Two guides hold down the sliding plate of a vibration table. In each, a PTFE U-bearing wraps a steel rail from below. This part hangs that bearing under the plate. Datum: the plate's underside at the guide's centre, travel along y.

- Plate: 11 mm holes for M10 at x ±57.15, y ±31.75; 12 mm dowel holes at x ±57.15, y 0.
- Bearing: 85.9 × 77.6 × 50 mm (x, y, z), corners R11, top 0.5 mm down, on a 0.5 mm shim, with a central M6 screw. Warm, it needs 0.1 mm more in x and 0.4 in y.
- Rail: 59.9 mm wide, underside 40.1 mm down.
- Well: 158 mm wide, 76.1 mm deep.
- Stops at mid-stroke: a buffer 60 mm from centre, steel 65 mm the other way; contact after 16 and 21 mm.
- Loads: 12.7 kN reversing lift; 24 kN mean at a stop.
- Keep it light. Oil, 10 to 45 °C.
- 50 a year.

The lift pulls the bearing down against this part, which must carry it into the plate without squeezing the PTFE. So it is a U-shaped block whose two legs seat on the plate and take the screws' clamping force.

It is milled from 7075-T6 and weighs about 1.5 kg; steel would weigh 4.1 kg. Under the bearing a 22 mm floor remains. The lift bends it to 12,700 / 2 × 42 mm / 6,600 mm³ = 40 MPa, far below yield.

The length of 88 mm sets both stop distances. At 140 × 73 mm, the block clears the well by 9 mm at the sides and 3 mm below. A slot 64 mm wide and 42 mm deep keeps the metal about 2 mm off the rail.

The pocket, 86 × 78 mm and 51 mm deep, encloses the bearing and leaves its growing room. Corners of R10.5 admit a 20 mm cutter. Four M10 threads hold the block, and two 12 mm dowels take the stop's blow.

The part in CadQuery (millimetres):

```python
"""Saddle. Its legs seat on the plate, so that the screws put no load on the PTFE; its pocket holds the bearing all round."""

import cadquery as cq

SIGNS = (1, -1)
SADDLE_W = 140
SADDLE_L = 88
SADDLE_H = 73
SADDLE_DRILL = 27
SADDLE_GAP, SADDLE_DEPTH = 64, 42  # way for the rail
SEAT_W, SEAT_L, SEAT_R = 86, 78, 10.5  # the bearing's seat
DOWEL_D, DOWEL_L, DOWEL_OUT, DOWEL_ROOM = 12, 40, 18, 1  # ISO 8734, saddle to plate
BEARING_H = 50
BEARING_SUNK = 0.5  # below the top of its saddle
SHIM_T = 0.5
SEAT_DEPTH = BEARING_SUNK + BEARING_H + SHIM_T
GUIDE_SCREWS = (114.3, 63.5)

DOWELS = [(s * GUIDE_SCREWS[0] / 2, 0) for s in SIGNS]

gap = cq.Workplane("XY").rect(SADDLE_GAP, SADDLE_L).extrude(-SADDLE_DEPTH)
seat = cq.Workplane("XY").rect(SEAT_W, SEAT_L).extrude(-SEAT_DEPTH).edges("|Z").fillet(SEAT_R)

saddle = (
    cq.Workplane("XY")
    .rect(SADDLE_W, SADDLE_L)
    .extrude(-SADDLE_H)
    .cut(gap)
    .cut(seat)
    .rarray(*GUIDE_SCREWS, 2, 2)
    .hole(10, SADDLE_DRILL)
    .pushPoints(DOWELS)
    .hole(DOWEL_D, DOWEL_L - DOWEL_OUT + DOWEL_ROOM)
    .pushPoints([(0, 0)])
    .hole(6)
)

result = saddle
```
